- The job: a battery bay at the front of a small robot truck, which also holds its computer. 20 a year, indoors.
- Datum: middle of the deck's front edge, on its top face; x left, y rear, z up, mm. The deck is 150 wide.
- Deck screws, M2.5: four on a 22 circle round each (±54.5, 47.5), first at -22.5°. M3 sensor screws at y 6, x 0 and ±69.
- Battery plate, its back at y 70.1, facing forward: M3 at x -24 and 57.5, z 30.6 and 87.6.
- The pack, 105 x 75 x 50 and 0.5 kg, slides in from the left at mid-height z 59. Its front reaches y 2.
- A power plug with a cap 13 square drops in from above at (37, 64.6); its wires leave to the right.
- Computer behind the plate: M2.5 at x -16.5 and 41.5, z 28.6 and 77.6.
- More M3 sensor places are wanted on top.

Battery plate and computer want the two faces of one upright wall, and the pack needs an open side. A C of bent sheet gives all of that in one piece: floor, wall and roof, 150 mm wide, 72 mm deep and 108 mm high. It is 1.9 mm aluminium 5052-H32, laser cut, with two bends of 1.9 mm inside radius, and left bare.

Strength doesn't set the thickness. The pack hangs about 45 mm ahead of the wall, so 5 N gives only 225 N mm. The sheet has to stay flat and hold self-clinching nuts and standoffs, for which the wall has eight 4.2 mm holes.

The pack's top lies at 96.5 mm and the roof's underside at 106.1 mm, which leaves 9.6 mm. A notch 20 mm wide crosses the rear bend of the roof, so the plug comes straight up, with more room on the right for its wires. The roof has six 3.4 mm holes for sensors.

The part in CadQuery (millimetres):

```python
"""Cab."""

import math
import cadquery as cq

SIDES = (1, -1)  # left, right
T = 1.9  # the stock sheet nearest to 2 mm
BEND_R = T  # inside radius
CORNER_R = 3
M25_CLEAR = 2.9
M3_CLEAR = 3.4
CLINCH_HOLE = 4.2
PCD, PCD_TURN = 22, -22.5  # circle of the deck screws, and the angle of its first screw
WIDTH = 150
DECK_Z = 72
DECK_TOP = DECK_Z + T
CAB_D, CAB_H = 72, 108
SPARE_X, SPARE_FRONT, SPARE_REAR = 69, 6, 56  # empty holes in roof and floor
NOTCH_X, NOTCH_W, NOTCH_Y = 35.5, 20, 54.5
NOTCH_DOWN = 10
MOUNT_X, MOUNT_Y = 54.5, 47.5  # centres of the two screw circles
PLATE_Z = 133
PLATE_HOLES_X = (57.5, -24)
PLATE_HOLES_Y = 28.5
PI_W = 56
PI_HOLES = (58, 49)
PI_INSET = 3.5
PI_X = -20
PI_Z = 127


def circle_of(count, turn, centre=(0, 0), d=PCD):
    angles = [math.radians(turn + k * 360 / count) for k in range(count)]
    return [(centre[0] + d / 2 * math.cos(a), centre[1] + d / 2 * math.sin(a)) for a in angles]


def grid_of(x, y, centre=(0, 0)):
    return [(centre[0] + i * x / 2, centre[1] + j * y / 2) for i in SIDES for j in SIDES]


MOUNT_HOLES = [p for s in SIDES for p in circle_of(4, PCD_TURN, (s * MOUNT_X, MOUNT_Y))]
FLOOR_SPARES = [(k * SPARE_X, SPARE_FRONT) for k in (-1, 0, 1)]
ROOF_SPARES = FLOOR_SPARES + [(x, SPARE_REAR) for x, _ in FLOOR_SPARES]
PLATE_HOLES = [(x, s * PLATE_HOLES_Y) for x in PLATE_HOLES_X for s in SIDES]
COMPUTER_HOLES = grid_of(*PI_HOLES, (PI_INSET + PI_HOLES[0] / 2, PI_W / 2))
WALL_HOLES = [(x, PLATE_Z + y - DECK_TOP) for x, y in PLATE_HOLES]
WALL_HOLES += [(PI_X + x, PI_Z + PI_W / 2 - y - DECK_TOP) for x, y in COMPUTER_HOLES]


def bent_block(depth, height, radius):
    """A block as wide as the cab, with its two rear edges rounded."""
    block = cq.Workplane("XY").box(WIDTH, depth, height, centered=(True, False, False))
    return block.edges("|X and >Y").fillet(radius)


cab = (
    bent_block(CAB_D, CAB_H, BEND_R + T)
    .cut(bent_block(CAB_D - T, CAB_H - 2 * T, BEND_R).translate((0, 0, T)))
    .edges("|Z and <Y")
    .fillet(CORNER_R)
)

cab = (
    cab.copyWorkplane(cq.Workplane("XY", origin=(0, 0, T)))
    .pushPoints(MOUNT_HOLES)
    .hole(M25_CLEAR, T)
    .pushPoints(FLOOR_SPARES)
    .hole(M3_CLEAR, T)
    .copyWorkplane(cq.Workplane("XY", origin=(0, 0, CAB_H)))
    .pushPoints(ROOF_SPARES)
    .hole(M3_CLEAR, T)
    .copyWorkplane(cq.Workplane("XZ", origin=(0, CAB_D - T, 0)))
    .pushPoints(WALL_HOLES)
    .hole(CLINCH_HOLE, T)
)

notch = (  # way for the power plug
    cq.Workplane("XY")
    .box(NOTCH_W, CAB_D, NOTCH_DOWN, centered=(True, False, False))
    .translate((NOTCH_X, NOTCH_Y, CAB_H - NOTCH_DOWN))
)

result = cab.cut(notch)
```
